We want a glowing bar across the nose of a small drone, and need its lens. Coordinates: x from the centre line, y rearward from the craft's middle, z from the ground.

The nose wall's outer face is at y = -87 at the seam, z = 42. The wall is 1.1 mm thick and leans back 2 degrees going down. A notch in its upper edge is 30 mm wide at its sill, z = 37.3, and its ends lean outward 4 degrees up to the seam. The upper shell closes the notch at z = 42.

Two white lamps sit on a board whose front is at y = -78.8; keep 3 mm clear of it. The bar should look even and hide the notch's ends. It is fitted by hand from above before the shell closes, and must need no glue or screws. Expect light knocks. 50,000 a year.

The shells can trap the lens if it grips the wall itself. It is therefore a bar with a fork at each end that slides down over the notch's edges. In front, a face 36 mm wide covers the notch by at least 2.6 mm at each end and stands about 1.2 mm proud. Behind the wall, a shoulder reaches 1.2 mm past the sill's width on each side.

The fork's slot is 1.45 mm for a 1.1 mm wall. The spare is needed, because the wall's lean moves it back 0.16 mm over the lens's height. The neck has 0.15 mm a side at the seam's level against the sill width.

The bar ends 0.15 mm below the seam, at z = 41.85, so that it never holds the shells apart. Its height and the notch's depth can each come out of the mould 0.05 mm wrong. With a gap of only 0.05 mm, a tall bar in a shallow notch would stand 0.05 mm above the seam; with 0.15 mm, it still ends 0.05 mm below. Milky polycarbonate, 1.8 mm thick in the middle, spreads the two lamps' light and takes knocks. The plan is constant apart from 0.55 degrees of draft, so it moulds without slides.

CAD program (build123d, mm):

```python
"""Nose lens. A bar with a fork at each end, which slides down over the edges of its notch."""

import math
from build123d import *

WALL = 1.1
SEAM = 42
BODY_PLAN = [(20.5, -87, 8), (26, -88.6, 1.5), (26.8, -52, 2), (17.3, -43.3, 0.5), (22.6, 9.6, 0.5), (40.2, 23.5, 2), (41.2, 42, 60), (40, 61.5, 2), (29.5, 65.6, 12), (22.5, 73, 1.5)]
NOSE_Y = BODY_PLAN[0][1]
NOSE_LENS = (15, 37.3, 18)  # half-width of its notch, underside, half-width of its face


def slope(degrees):
    return math.tan(math.radians(degrees))


def both_x(half):
    """An outline from its +x half."""
    return [*half, *((-x, *rest) for x, *rest in reversed(half) if x)]


def corners(points):
    """For each corner of an outline: its place, the ways to both neighbours, its mitre (inward, for a wall of 1) and the tangent of half its turn."""
    spots = [Vector(p[0], p[1]) for p in points]
    around = list(zip(spots[-1:] + spots[:-1], spots, spots[1:] + spots[:1]))
    sense = math.copysign(1, sum(b.cross(c).Z for _, b, c in around))
    for a, b, c in around:
        come, go = (b - a).normalized(), (c - b).normalized()
        spread = 1 + come.dot(go)
        yield b, a - b, c - b, Vector(-come.Y - go.Y, come.X + go.X) * (sense / spread), sense * come.cross(go).Z / spread


def shrunk(points, by):
    """An outline (x, y, corner radius) moved inward."""
    return [(*tuple(b + mitre * by)[:2], p[2] and max(p[2] - math.copysign(1, turn) * by, 0.15)) for p, (b, _, _, mitre, turn) in zip(points, corners(points))]


def outline(points, z=0, blended=False):
    """A closed wire. A corner's third number is its radius, or the length of its blend."""
    ends, bends = [], []
    for p, (b, back, on, _, turn) in zip(points, corners(points)):
        b += Vector(0, 0, z)
        reach = min(p[2] * (1 if blended else abs(turn)), 0.48 * back.length, 0.48 * on.length)
        start, end = b + back.normalized() * reach, b + on.normalized() * reach
        ends.append((start, end))
        bends.append([] if not reach else [Edge.make_bezier(start, b, end) if blended else Edge.make_tangent_arc(start, -back, end)])
    return Wire([e for k, bend in enumerate(bends) for e in (*bend, Edge.make_line(ends[k][1], ends[(k + 1) % len(ends)][0]))])


def prism(points, z0, z1, draft=0.6, inset=0, datum=None, plane=Plane.XY):
    """An outline drawn from z0 to z1, narrowing by its draft; it has its true size at datum (z0 if none is given)."""
    datum, way = z0 if datum is None else datum, math.copysign(slope(draft), z1 - z0 if draft > 0 else z0 - z1)
    return plane.location * Solid.make_loft([outline(shrunk(points, inset + (z - datum) * way), z) for z in (z0, z1)], ruled=True)


half, bottom, face = NOSE_LENS
front, behind = NOSE_Y - 0.05, NOSE_Y + WALL + 0.3
plan = both_x([(face, front - 1.2, 0.4), (face, front, 0), (half - 0.15, front, 0), (half - 0.15, behind, 0), (half + 1.2, behind, 0), (half + 1.2, behind + 1.2, 0.2), (half - 1.3, behind + 1.2, 0.2), (half - 2.3, front + 0.6, 0.5)])
with BuildPart() as lens:
    # The top stays below the seam even if bar and notch are each 0.05 out
    add(prism(plan, SEAM - 0.15, bottom, 0.55))

result = lens.part
```
